We need the front wall of a crawler's electrics box. It keeps duct dust out, stiffens the box and carries the camera's socket. Datum in mm: x from the vehicle's middle toward its left, z from the duct floor.

Below z 80.8 it stands in a channel with its floor at z 33.2 and its seats 96.2 apart; M3 screws come through the walls at z 45 and 70. Above, a sheet cover, 98.2 wide inside and with its inner top at z 131, is screwed to it with M3 at z 114 on each side and at x ±30 on top.

An air pipe with a 9.73 thread and 10.2 barrel passes at x 0, z 46. A socket with M12 thread and 15 flange goes at x −16, z 109, put in from behind. A 10 mm snap-in plug closes a spare port at x 9, z 106. Both suit a 2.5 panel. A foam gasket is glued to the rear face. Build rate: 100 a year.

All the screws enter this wall by its edges, so the plate must be thick enough for M3 threads there. Aluminium 6 mm thick leaves 1.5 mm on each side of the thread. Eight edge holes are tapped 8 mm deep.

The blank is cut to outline, then milled, drilled, tapped and powder coated, with the eight threads plugged to keep the powder out. It is 95.7 mm wide in the channel and 97.7 mm under the cover, which leaves 0.25 mm a side for the bends' scatter and the coat. The step between the widths is at z 82.8, 2 mm above the channel's walls. The lower corners are chamfered 0.8 mm and the upper ones rounded 2 mm to follow the cover's bend.

Socket and plug want a 2.5 mm panel, so both places are sunk 3.5 mm from the rear, 16 mm across, which also takes the socket's 15 mm flange. The pipe's hole is 11.2 mm, so thread and barrel slip through.

The part in FreeCAD (millimetres):

```python
"""Front bulkhead."""

import FreeCAD as App
import Part
from FreeCAD import Vector

CHANNEL_H = 50.8
CHANNEL_T = 3.2
CHASSIS_Z = 30
FLOOR_TOP, WALL_TOP = CHASSIS_Z + CHANNEL_T, CHASSIS_Z + CHANNEL_H
SEAT_HALF = 48.1
BOX_TOP = 132.5
BULKHEAD_T = 6
BULKHEAD_SCREW_Z, BULKHEAD_TAP = (45, 70), 8
COVER_W, COVER_T, FIT_PLAY = 101.2, 1.5, 0.25  # the play takes the laser's and the bends' scatter, and the coat
COVER_SCREW_X, COVER_SCREW_Z = 30, 114
COVER_GAP = 2
PIPE_PASS = 11.2
SOCKET_PANEL = 2.5  # what is left of a bulkhead under a socket's nut
HEAD_SOCKET, SPARE_PORT, SPARE_PORT_D = (-16, 109), (9, 106), 10
HEAD_SOCKET_HOLE = 12.2
HEAD_SOCKET_SINK = 16
AIR_Z = 46


def drill(at, along, d, depth, point=True):
    """A drilled hole from a face, with the drill's point."""
    hole = Part.makeCylinder(d / 2, depth + 1, at - along, along)
    if point:
        hole = hole.fuse(Part.makeCone(d / 2, 0, 0.3 * d, at + along * depth, along))
    return hole


def tapped(at, along, d, pitch, depth):
    """A blind tapped hole: the thread, and the tap drill's hole beyond it."""
    return [drill(at, along, d, depth, point=False), drill(at, along, round(d - pitch, 1), depth + 3)]


BULKHEAD_HALF, BULKHEAD_LOW_HALF, BULKHEAD_TOP = COVER_W / 2 - COVER_T - FIT_PLAY, SEAT_HALF - FIT_PLAY, BOX_TOP - COVER_T
BULKHEAD_EDGE_HOLES = (
    [(Vector(s * BULKHEAD_LOW_HALF, z, BULKHEAD_T / 2), Vector(-s, 0, 0)) for s in (-1, 1) for z in BULKHEAD_SCREW_Z]
    + [(Vector(s * BULKHEAD_HALF, COVER_SCREW_Z, BULKHEAD_T / 2), Vector(-s, 0, 0)) for s in (-1, 1)]
    + [(Vector(s * COVER_SCREW_X, BULKHEAD_TOP, BULKHEAD_T / 2), Vector(0, -1, 0)) for s in (-1, 1)]
)


def bulkhead_blank():
    """Stands in the channel below, and carries the cover above. Its y is the vehicle's height."""
    step = WALL_TOP + COVER_GAP
    right = [
        (BULKHEAD_LOW_HALF - 0.8, FLOOR_TOP),
        (BULKHEAD_LOW_HALF, FLOOR_TOP + 0.8),
        (BULKHEAD_LOW_HALF, step),
        (BULKHEAD_HALF, step),
        (BULKHEAD_HALF, BULKHEAD_TOP),
    ]
    points = [Vector(x, y, 0) for x, y in right + [(-x, y) for x, y in right[::-1]]]
    blank = Part.Face(Part.makePolygon(points + points[:1])).extrude(Vector(0, 0, BULKHEAD_T))
    top_corners = [
        e for e in blank.Edges
        if abs(e.CenterOfMass.y - BULKHEAD_TOP) < 0.01 and abs(e.CenterOfMass.z - BULKHEAD_T / 2) < 0.01
    ]
    blank = blank.makeFillet(COVER_T + 0.5, top_corners)
    return blank.cut(Part.makeCylinder(PIPE_PASS / 2, BULKHEAD_T + 2, Vector(0, AIR_Z, -1)))


plate = bulkhead_blank()
for (x, y), d in ((HEAD_SOCKET, HEAD_SOCKET_HOLE), (SPARE_PORT, SPARE_PORT_D)):
    plate = plate.cut(Part.makeCylinder(HEAD_SOCKET_SINK / 2, BULKHEAD_T - SOCKET_PANEL, Vector(x, y, 0)))
    plate = plate.cut(Part.makeCylinder(d / 2, BULKHEAD_T + 2, Vector(x, y, -1)))
for at, along in BULKHEAD_EDGE_HOLES:
    for hole in tapped(at, along, 3, 0.5, BULKHEAD_TAP):
        plate = plate.cut(hole)

result = plate.removeSplitter()
Part.show(result)
```
